Two of these, one on each side, fix a toy finger to the palm plate.

Datum: the knuckle axis, with t toward the fingertip and v toward the palm side.

- Palm plate: v -7 to -4, front edge near t -16, with a slot for this part from t -28 to -20.7.
- Cross floor, 2 mm thick at v 0: its 4 mm tabs pass through at t -26 and -15.
- Tendon bridge: 9 mm long, 3 mm thick, centred at t -28, on v 5. It has a 2.6 mm notch for this part, and the tendon pulls it toward the palm side.
- Next segment: straight, it leans 3° to the back of the hand, and from there it curls 70°. In axes leaning with it, its heel has a 6 mm radius, its tail rests at v -7, and its curl stop arrives at t -6.5, v 5.

Per cheek, the tendon pulls 17 N rearward and 8 N off the plate. Make 160,000 a year for indoor use.

I laser-cut this cheek from 2 mm plywood, since all its neighbours meet it in one plane.

The pull is rearward and off the plate, so the foot is a stud undercut by 2.5 mm at its rear. It drops through the slot, slides back and hooks behind the plate. Its 4.5 mm neck bears on the slot's end: 17 N on 2 x 3 mm is about 3 MPa. A groove takes a ring that keeps it from sliding out.

The floor's slots are 0.1 mm tight. The bridge lies in a 2 mm deep recess, under a T-shaped stud with a 2.6 mm neck and a 6 mm head, so wood holds it down against the tendon.

Ahead of the plate's edge the back steps up to a seat for the next tail. The front face stands 6.5 mm behind the axis: 0.5 mm clear of the heel, and the stop at full curl. Both are turned by the 3° lean.

The part in build123d (millimetres):

```python
"""Root cheek. Its stud hooks backward under the palm plate, the way the tendon pulls."""

from math import cos, radians, sin, tan
from build123d import *

MID = 2
THICK = 3
NIP = 0.1  # a fixed slot is this much under its tab
STUD, GROOVE, STUD_HEAD = 5, 0.6, 1.6
RING = 1.2  # section of a ring
CATCH = 2.5
THROAT, LEAD_IN = 0.2, 0.5  # the throat takes a sheet that is so much too thick, and the lip is chamfered
KNUCKLE, LEAN = (286.5, 6), -3
HEEL = 6
HEEL_GAP = 0.5
SEAT = -7
BELLY = 7
PEG_HOLE = 3.8
ROOT_START, ROOT_STUD, ROOT_STUD_W = -38, -27, 7
ROOT_TABS = ((-26, 4), (-15, 4))  # middle and width of each side tab
BRIDGE_AT = (-28, 18, 21, 13)
BRIDGE_L = 9
BRIDGE_V, BRIDGE_STUD, BRIDGE_NECK = 5, 6, 2.6  # a bridge is let into the cheeks, under the heads of two studs
KEY_AT = (35, 5)
KEY_W = 4
PALM_FACE = 2


def turned(point, angle, origin=(0, 0)):
    """A corner turned by angle and moved to origin; its radius, if it has one, is kept."""
    c, s = cos(radians(angle)), sin(radians(angle))
    return (origin[0] + point[0] * c - point[1] * s, origin[1] + point[0] * s + point[1] * c, *point[2:])


def mirrored(half, about="x"):
    """The whole outline from the half on one side of the x or y axis."""
    flip = (1, -1) if about == "x" else (-1, 1)
    return [*half, *((p[0] * flip[0], p[1] * flip[1], *p[2:]) for p in reversed(half))]


def outline(corners, mode=Mode.ADD):
    """Adds the face within corners to the sketch; a corner (x, y, r) is rounded."""
    points = [Vector(c[0], c[1]) for c in corners]
    rounds = []
    for i, (corner, here) in enumerate(zip(corners, points)):
        if len(corner) == 2:
            rounds.append([here])
            continue
        back, ahead = (points[i - 1] - here).normalized(), (points[(i + 1) % len(points)] - here).normalized()
        half = radians(back.get_angle(ahead)) / 2
        leg, rise = corner[2] / tan(half), corner[2] / sin(half) - corner[2]
        rounds.append([here + back * leg, here + (back + ahead).normalized() * rise, here + ahead * leg])
    edges = []
    for this, following in zip(rounds, rounds[1:] + rounds[:1]):
        if len(this) == 3:
            edges.append(Edge.make_three_point_arc(*this))
        if (following[0] - this[-1]).length > 1e-6:
            edges.append(Edge.make_line(this[-1], following[0]))
    face = Face(Wire(edges))
    add(face if face.normal_at().Z > 0 else -face, mode=mode)


def stud(at, heading, base, width=STUD, undercut=(0, 0), head=STUD_HEAD, lead=LEAD_IN):
    """The corners of a stud on an edge that runs along heading. It passes through base, where its first or its last edge may be undercut."""
    top, side, throat = base + RING, width / 2, base + THROAT

    def edge(cut):
        lip = [(cut - side, -throat), (GROOVE + lead - side, -throat), (GROOVE - side, -throat - lead)] if cut else [(-side, -base), (GROOVE - side, -base)]
        return [(cut - side, 0), *lip, (GROOVE - side, -top), (-side, -top), (-side, -top - head, 1)]

    first, last = map(edge, undercut)
    return [turned(p, heading, at) for p in first + mirrored(last, "y")[len(last):]]


def slot(at, length, width, angle=0, fit=-NIP):
    """Cuts the slot for a tab."""
    with Locations(at[:2]):
        Rectangle(length + fit, width + fit, rotation=angle, mode=Mode.SUBTRACT)


def holes(diameter, *places):
    with Locations(*places):
        Circle(diameter / 2, mode=Mode.SUBTRACT)


def cheek_front(length):
    """A cheek's front end: the seat of the next tail, and the face that the next heel meets."""
    end = length - HEEL - HEEL_GAP
    return [(end, SEAT), (end, 5.5), (end - 2, BELLY)]


def bridge_seat(t):
    """The recess for a bridge, and the stud whose head holds it down against the tendon."""
    end, cut = BRIDGE_L / 2, (BRIDGE_STUD - BRIDGE_NECK) / 2
    return [(t + end, BELLY), (t + end, BRIDGE_V), *stud((t, BRIDGE_V), 180, THICK, BRIDGE_STUD, (cut, cut), lead=0), (t - end, BRIDGE_V), (t - end, BELLY)]


def cheek(corners, tabs, pivot=True, key=False):
    with BuildPart() as part:
        with BuildSketch():
            outline(corners)
            for t, width in tabs:
                slot((t, 0), width, MID)
            if pivot:
                holes(PEG_HOLE, (0, 0))
            if key:
                slot(KEY_AT, KEY_W, MID)
        extrude(amount=MID / 2, both=True)
    return part.part


foot = PALM_FACE - KNUCKLE[1]
front = [turned(p, LEAN) for p in [(-15, SEAT), *cheek_front(0)[:2]]]

result = cheek([(ROOT_START, foot), *stud((ROOT_STUD, foot), 0, THICK, ROOT_STUD_W, (CATCH, 0)), (front[0][0], foot), *front, (-8, BELLY),
              *bridge_seat(BRIDGE_AT[0]), (ROOT_START, BELLY, 3)], ROOT_TABS, pivot=False)
```
